- Holds a hydraulic shock absorber under a sliding column; the absorber meets a fixed buffer at the end of the column's travel.
- Datum: the flat underside of the column's steel foot plate, from which this part hangs.
- Absorber: M14 x 1.5 thread along its whole body, 90 mm long, axis horizontal along the travel and 25 mm below the datum. A 21 mm hexagon lock nut secures it.
- The absorber's position must be adjustable along its axis.
- Load: 660 N along the absorber's axis, at every hard stop.
- Room: the bench surface is 51 mm below the datum, and rails leave 78 mm free to either side of the axis.
- The column is stress-relieved and painted after it is joined.
- Quantity: ten a year, two in each machine.

A plain block is enough: 40 x 20 mm flat bar in S235, sawn to 42 mm, drilled and tapped, then welded under the foot plate. Once the column is painted, an M14 x 1.5 tap is run through again, because scale and paint in the thread would jam the absorber.

The stop force acts 25 mm below the weld, so the moment is 660 N x 25 mm = 16.5 N m. With the 20 mm thickness along the travel, the root sees 16,500 / 2667 = 6 MPa. The same 20 mm gives the absorber 13 turns of M14 x 1.5 thread, and it can be screwed in or out and locked with its nut.

Across the travel, 40 mm leaves 13 mm of steel on each side of the thread and carries the 21 mm nut on a full face. The block ends 17 mm below the absorber's axis and clears the bench by 9 mm.

CAD program (CadQuery, mm):

```python
"""Striker."""

import cadquery as cq

SEAT_DEPTH = 2

BENCH_Z = 850
RAIL_Z = BENCH_Z - SEAT_DEPTH
RAIL_H = 32
SLIDER_H = 23
STRIKER_W, STRIKER_H = 20, 42
BUFFER_Z = 26
END_STOP_D = 40
SHOCK_D = 14
SLIDER_Z = RAIL_Z + RAIL_H + SLIDER_H
FOOT_Z = SLIDER_Z - SEAT_DEPTH

STRIKER_HOLE = (-STRIKER_W / 2, 0, BENCH_Z + BUFFER_Z - FOOT_Z)

striker = (
    cq.Workplane("XY")
    .rect(STRIKER_W, END_STOP_D)
    .extrude(-STRIKER_H)
    .faces("<X")
    .workplane(origin=STRIKER_HOLE)
    .hole(SHOCK_D)  # M14 x 1.5
)

result = striker
```
